The last turn of a tightly wound coil wants to spring loose, and its sleeved end needs holding until varnish sets. This part does that. The sleeve is 3.2 mm in diameter and crosses the coil's flat front face, which is 18.7 mm high. Its centre lies 2.8 mm to the left of the centre of the last turn.

To the right of the sleeve lie the last 15 turns of 1.37 mm wire at 1.4 mm pitch, wound over a smooth film. Beyond them the winder leaves a 0.9 mm gap before the earlier turns. Whatever goes under the wire must be soft and thin, must not cut the enamel, and must take varnish. It may see about 95 °C. Allow for 20,000 a year.

Woven cotton tape is soft against enamel and soaks up varnish. It is 0.25 mm thick and 15 mm wide, which keeps it on the flat of an 18.7 mm face and off the coil's corners.

The tape is doubled into a loop round the sleeve, and both tails run right under the last 15 turns. The winding tension on those turns grips it, so no knot or clip is needed. Two plies lift the wire by only about 0.5 mm.

Both tails come up together through the 0.9 mm gap beyond the fifteenth turn. There they fold apart, 2 mm each way, on top of the wire, where the winder can see them and pull the loop snug before the varnish. The piece is a plain rectangle, cut from the roll.

The model, in FreeCAD:

```python
"""Upper tape. x = 0 is the middle of the coil's length, and the centre of the last turn lies at x = -22.3.
LAST_TURN is where the layer under the film ends."""

import FreeCAD as App
import Part
from FreeCAD import Vector

WRAP_GAP = 0.02
HEAVY = 1.37
PITCH = 1.4
LAST_TURN = 32.5
OUTER_TURNS = {"upper": 39, "lower": 36}
ANCHORED_TURNS = {"upper": 15, "lower": 9}
TAPE_T, TAPE_W, TAPE_R, TAPE_GAP = 0.25, 15, 0.4, 0.9
TUFT = 2
TAPE_LIFT = 2 * (TAPE_T + WRAP_GAP)
LEAD_D = 3.2


def band(points, radii, thick, width):
    """A strip that stands along Z and follows a line with rounded, square corners."""
    points = [Vector(x, y, -width / 2) for x, y in points]
    first = (points[1] - points[0]).normalize()
    start = points[0] + Vector(first.y, -first.x, 0) * (thick / 2)
    edges = []

    # up the left side of the line, then back down the other
    for path, bends in ((points, radii), (points[::-1], radii[::-1])):
        ways = [(b - a).normalize() for a, b in zip(path, path[1:])]
        sides = [Vector(-d.y, d.x, 0) * (thick / 2) for d in ways]
        p = path[0] + sides[0]
        edges.append(Part.LineSegment(start, p).toShape())
        start = p
        for i, r in enumerate(bends):
            p = path[i + 1] - ways[i] * r + sides[i]
            q = path[i + 1] + ways[i + 1] * r + sides[i + 1]
            centre = path[i + 1] - ways[i] * r + ways[i + 1] * r
            middle = centre + (p + q - centre * 2).normalize() * (p - centre).Length
            edges.append(Part.LineSegment(start, p).toShape())
            edges.append(Part.Arc(p, middle, q).toShape())
            start = q
        p = path[-1] + sides[-1]
        edges.append(Part.LineSegment(start, p).toShape())
        start = p

    return Part.Face(Part.Wire(edges)).extrude(Vector(0, 0, width))


def anchor_x(coil):
    """Where the tape's loop holds the sleeved lead, and where its tails come up between two turns."""
    last = LAST_TURN - PITCH * (OUTER_TURNS[coil] - 0.5) - TAPE_GAP
    return last - (HEAVY + LEAD_D) / 2 - 2 * TAPE_T, last + PITCH * (ANCHORED_TURNS[coil] - 0.5) + TAPE_GAP / 2


def tape_path(coil):
    """A doubled loop, seen from above; y = 0 is the film's front face."""
    loop, tail = anchor_x(coil)
    ply, half = TAPE_T + WRAP_GAP, (LEAD_D + TAPE_T) / 2
    low, top = -TAPE_T / 2, -TAPE_LIFT - HEAVY - TAPE_T / 2
    points = [(tail + TUFT, top), (tail + ply / 2, top), (tail + ply / 2, low), (loop - half, low), (loop - half, low - 2 * half),
              (loop + half, low - 2 * half), (loop + half, low - ply), (tail - ply / 2, low - ply), (tail - ply / 2, top), (tail - TUFT, top)]
    return points, [TAPE_R, TAPE_R + ply] + [half - TAPE_T] * 3 + [TAPE_R] * 3


result = band(*tape_path("upper"), TAPE_T, TAPE_W)
Part.show(result)
```
